A pool robot sucks dirt through a slot in its flat underside, which runs about 15 mm above the pool floor. This piece surrounds the slot and makes the water sweep along the floor instead of rushing in from all heights.

Datum: middle of the slot, on the underside; x to the rear.
- Slot: 31 x 167 mm, long side across the robot. It must stay clear.
- The underside is 3 mm thick and has ten 4 mm holes, at x = ±25 and y = 0, ±60, ±120.
- A drain flap begins at x = 39.
- It must pass over drain covers and pebbles without stopping the robot.
- Chlorinated water; replaceable by hand.
- 40,000 a year.

The piece must give way to pebbles and yet guide water, so it is soft: TPE, injection moulded in one piece with its fastenings.

- A 2 mm plate, 62 x 272 mm, lies on the underside. Its 38 x 172 opening stays clear of the slot all round.
- Eight short skirts stand along each long side. They end 11 mm below the underside, which leaves about 4 mm over the floor: low enough to draw the water along it.
- Each skirt is 32 mm long with a 1 mm slit to the next, so a pebble bends one and not the whole row. They thin from 2 to about 1.4 mm, which gives draft and a supple tip.
- Ten studs, 3.9 mm thick, pull through the holes. Their 5.2 mm heads taper to enter and grip behind the 3 mm wall. Being soft, they also strip off the mould without slides.

CAD program (FreeCAD, mm):

```python
"""Vacuum strip. Soft skirts round the inlet, which make the water sweep the floor.

Drawn in its place in the robot, z up: the middle of the slot, on the underside, is at (INLET_X, 0, FLOOR_Z)."""

import FreeCAD as App
import Part
from FreeCAD import Vector

WALL = 3
FLOOR_Z = 16
INLET_X = 214
INLET_W = 30
INLET_L = 166
SKIRT_Z = 5
STRIP_PEGS = [(INLET_X + s * 25, y) for s in (-1, 1) for y in (-120, -60, 0, 60, 120)]


def rounded_box(x0, x1, y0, y1, z0, z1, r):
    """A box with its upright edges rounded."""
    box = Part.makeBox(x1 - x0, y1 - y0, z1 - z0, Vector(x0, y0, z0))
    return box.makeFillet(r, [e for e in box.Edges if e.BoundBox.ZLength > (z1 - z0) / 2])


def oblong(x0, x1, y0, y1, z):
    return Part.makePolygon([Vector(x0, y0, z), Vector(x1, y0, z), Vector(x1, y1, z), Vector(x0, y1, z), Vector(x0, y0, z)])


def drafted(x0, x1, y0, y1, root, tip, slope):
    """An oblong drawn from root to tip along z; it shrinks on the way by slope."""
    d = slope * abs(tip - root)
    return Part.makeLoft([oblong(x0, x1, y0, y1, root), oblong(x0 + d, x1 - d, y0 + d, y1 - d, tip)], True, True)


def stud(at, base, grip):
    """A soft stud that is pulled through a 4 mm hole."""
    shank = Part.makeCylinder(1.95, grip - base, Vector(*at, base))
    head = Part.makeCone(2.6, 1.4, 2.5, Vector(*at, grip))
    return shank.fuse(head)


strip = rounded_box(INLET_X - 31, INLET_X + 31, -136, 136, FLOOR_Z - 2, FLOOR_Z, 4)
strip = strip.cut(rounded_box(INLET_X - INLET_W / 2 - 4, INLET_X + INLET_W / 2 + 4, -INLET_L / 2 - 3, INLET_L / 2 + 3, 0, FLOOR_Z + 1, 3))
skirts = [drafted(INLET_X + s * 29 - 1, INLET_X + s * 29 + 1, y - 16, y + 16, FLOOR_Z - 1, SKIRT_Z, 0.03) for s in (1, -1) for y in range(-116, 117, 33)]
studs = [stud(at, FLOOR_Z - 1, FLOOR_Z + WALL + 0.05) for at in STRIP_PEGS]
strip = strip.multiFuse(skirts + studs).removeSplitter()

result = strip
Part.show(result)
```
